Tool spindle for a balancing arm, vertical, turning endlessly; 60 a year. Heights are from the arm's middle.

- **Bearings:** two tapered ones, bore 60, at 148 to 171 and -171 to -148, set from above by an M60 x 2 nut with an 8 mm tab washer.
- **Seals:** lip on 85, at -189 to -177; lips on 60, at -144 to -136 and 136 to 144.
- **Rotary air joint:** bore 60, from -20 to 96. One 10 mm and two 4 mm hoses leave its underside for a coupling sunk in the lower end: body 40, reaching up to -368, flange 63 seated 10 deep, two M5 on a 52 circle.
- **Grippers:** 85 shank down to -413, M12 cross threads at -313 and -381.
- **Brake hub:** bore 35, 254.5 to 295.5, on a 1.5 shim; two 10 x 8 x 36 keys, two M8 end screws 20 apart. Below it the passage is 43 wide.

Load 1,962 N, 300 off axis; brake 260 N m.

The steps fall from 85 at the shank to 60, 42 and 35, so both bearings, the rotary joint and the brake hub go on from above. It is turned from 42CrMo4, ground and nickel-plated.

The lower bearing seat is 60.02, a press fit against a 74 mm shoulder. Above it the shaft is 59.97, so the upper bearing slides as the nut sets it. The top ends at 294, 1.5 mm below the hub's face, so the end screws clamp the hub and not the shaft.

A 40 mm bore runs up from the lower end to -100. A slot 12 wide, from -114 to -24, cuts in to the axis and meets it, so the hoses turn with the spindle. The load's 0.59 kN m bends the shaft most at the lower bearing; beside the slot, about 0.50 kN m over 13.6 cm³ gives 37 MPa.

The coupling sits in a recess 64 across and 10 deep, flush with the end.

The M12 threads are blind, 14 deep. If they ran right through the 22.5 mm wall, nothing would stop a screw that is too long: at -381 it would press on the coupling, at -313 it could reach the hoses. The drill's point ends 20.6 deep and leaves 1.9 mm of wall. Less the 0.8 mm broken edge, 13.2 mm of thread is left, more than the screw's diameter. The grippers' screws must therefore go no more than 14 mm into the shank; a longer one jams at the thread's end before it clamps.

The model, in FreeCAD:

```python
"""Spindle."""

import math
import FreeCAD as App
import Part
from FreeCAD import Vector

LINK_GAP = 335
YOKE_H = LINK_GAP / 2
SHAFT_D = 60
BEARING_W = 23
BEARING_Z = 148
CONE_Z = BEARING_Z + BEARING_W
STUB_D = 85
STUB_Z = -174
SPINDLE_END = -413
TOOL_HOLES = (-313, -381)
TOOL_HOLE_EDGE = 0.8  # still 0.3 where the stub's round falls away beside the hole
TOOL_THREAD_L = 14  # blind, so that no screw reaches the coupling or the hoses; 1.9 of wall stays behind the drill's point
TAB_SLOT = 8
TAB_FLOOR = 27.5
THREAD_Z, NECK_D, DRUM_SEAT, SHAFT_TOP = (169, 186), 42, 35, 294
KEY_W = 10
KEY_H = 8
KEY_L = 36
KEY_Z = 273.5
KEY_DEEP = 5
KEY_ANGLES = (0, 180)
END_SCREWS = [(0, side * 10) for side in (-1, 1)]  # two M8 clamp the hub with 31 kN against the brake's thrust of 9 kN
SPINDLE_BORE, SPINDLE_BORE_TOP = 40, -100
HOSE_SLOT_W, HOSE_SLOT_Z = 12, (-114, -24)  # reaches the axis; 37 MPa beside it with the rated load 300 off centre
COUPLING_D = 64
COUPLING_SINK = 10
COUPLING_PCD = 52
BRAKE_FOOT_T = 4
BAR = 28
TORQUE_T = 5
STAND_H = BRAKE_FOOT_T + BAR
CHAMBER_H = 34
CHAMBER_Z = YOKE_H + STAND_H + TORQUE_T
BRAKE_PISTON_T = 6
LINING_T = 3
AIR_GAP = 1
LINING_Z = CHAMBER_Z + CHAMBER_H + BRAKE_PISTON_T
DISC_T = 6
DISC_Z = LINING_Z + LINING_T + AIR_GAP
DRUM_Z = DISC_Z + DISC_T
DRUM_SHIM = 1.5  # a pack of 0.5 to 2.5 under the disc's hub sets the air gap
COARSE = {5: 0.8, 8: 1.25, 12: 1.75}
CORE = {5: 4.2, 8: 6.8, 12: 10.2}
Y = Vector(0, 1, 0)
Z = Vector(0, 0, 1)


def polar(diameter, angle, z=0):
    return Vector(diameter / 2 * math.cos(math.radians(angle)), diameter / 2 * math.sin(math.radians(angle)), z)


def turned(*corners):
    """A turned piece from the corners of its half section: (diameter, z) or (diameter, z, chamfer)."""
    points = [Vector(c[0] / 2, 0, c[1]) for c in corners]
    rim = []
    for k, (corner, here) in enumerate(zip(corners, points)):
        beside = points[k - 1], points[(k + 1) % len(points)]
        rim += [here + (p - here).normalize() * corner[2] for p in beside] if corner[2:] else [here]
    return Part.Face(Part.makePolygon(rim + [rim[0]])).revolve(Vector(0, 0, 0), Z, 360)


def tapped(at, along, thread, depth, edge=0):
    """A blind tapped hole, drilled two pitches beyond its thread, with the edge of its mouth broken if asked."""
    core = CORE[thread]
    drilled = depth + 2 * COARSE[thread]
    mouth = [(thread + 2 * edge, 0), (thread, edge)] if edge else [(thread, 0)]
    hole = turned((0, 0), *mouth, (thread, depth), (core, depth), (core, drilled), (0, drilled + 0.3 * core))
    hole.Placement = App.Placement(at, App.Rotation(Z, along))
    return hole


def slot(x, z, length, width, depth):
    """A round-ended slot along Z, centred on z, that reaches from x outwards."""
    r = width / 2
    low, high = z - length / 2 + r, z + length / 2 - r
    a, b = Vector(x, r, low), Vector(x, r, high)
    c, d = Vector(x, -r, high), Vector(x, -r, low)
    outline = [Part.LineSegment(a, b), Part.Arc(b, Vector(x, 0, high + r), c),
               Part.LineSegment(c, d), Part.Arc(d, Vector(x, 0, low - r), a)]
    return Part.Face(Part.Wire([e.toShape() for e in outline])).extrude(Vector(depth, 0, 0))


SHAFT_END_HOLES = [tapped(Vector(*p, SHAFT_TOP), -Z, 8, 20) for p in END_SCREWS]
COUPLING_Z = SPINDLE_END + COUPLING_SINK
COUPLING_HOLES = [tapped(polar(COUPLING_PCD, a, COUPLING_Z), Z, 5, 10) for a in (0, 180)]
SPINDLE_HOLES = [tapped(Vector(0, side * STUB_D / 2, z), Y * -side, 12, TOOL_THREAD_L, TOOL_HOLE_EDGE)
                 for z in TOOL_HOLES for side in (-1, 1)]
SPINDLE_HOLES += COUPLING_HOLES
SHAFT_SEAT, SHAFT_SLIDE, SEAT_END, DRUM_FIT = SHAFT_D + 0.02, SHAFT_D - 0.03, 1 - BEARING_Z, DRUM_SEAT - 0.02
NECK_TOP = DRUM_Z - DRUM_SHIM

spindle = turned((0, SPINDLE_END), (STUB_D, SPINDLE_END, 1.5), (STUB_D, STUB_Z, 1.5), (SHAFT_D + 14, STUB_Z), (SHAFT_D + 14, -CONE_Z),
                 (SHAFT_SEAT, -CONE_Z), (SHAFT_SEAT, SEAT_END),
                 (SHAFT_SLIDE, SEAT_END + 1), (SHAFT_SLIDE, THREAD_Z[1], 1.5), (NECK_D, THREAD_Z[1]), (NECK_D, NECK_TOP, 0.5),
                 (DRUM_FIT, NECK_TOP), (DRUM_FIT, SHAFT_TOP, 1), (0, SHAFT_TOP))

# keyways and the slot for the lock washer's tab
for angle in KEY_ANGLES:
    keyway = slot(DRUM_SEAT / 2 - KEY_DEEP, KEY_Z, KEY_L, KEY_W, KEY_H)
    spindle = spindle.cut(keyway.rotated(Vector(0, 0, 0), Z, angle))
spindle = spindle.cut(slot(TAB_FLOOR, THREAD_Z[1], 2 * (THREAD_Z[1] - CONE_Z) + TAB_SLOT, TAB_SLOT, KEY_H))

# coupling recess and bore
spindle = spindle.cut(turned((0, SPINDLE_END), (COUPLING_D + 1, SPINDLE_END), (COUPLING_D, SPINDLE_END + 0.5), (COUPLING_D, COUPLING_Z),
                             (SPINDLE_BORE, COUPLING_Z, 1), (SPINDLE_BORE, SPINDLE_BORE_TOP), (0, SPINDLE_BORE_TOP)))

for hole in SHAFT_END_HOLES + SPINDLE_HOLES:
    spindle = spindle.cut(hole)

low, high = HOSE_SLOT_Z
spindle = spindle.cut(slot(0, (low + high) / 2, high - low, HOSE_SLOT_W, SHAFT_D / 2))

result = spindle.removeSplitter()
Part.show(result)
```
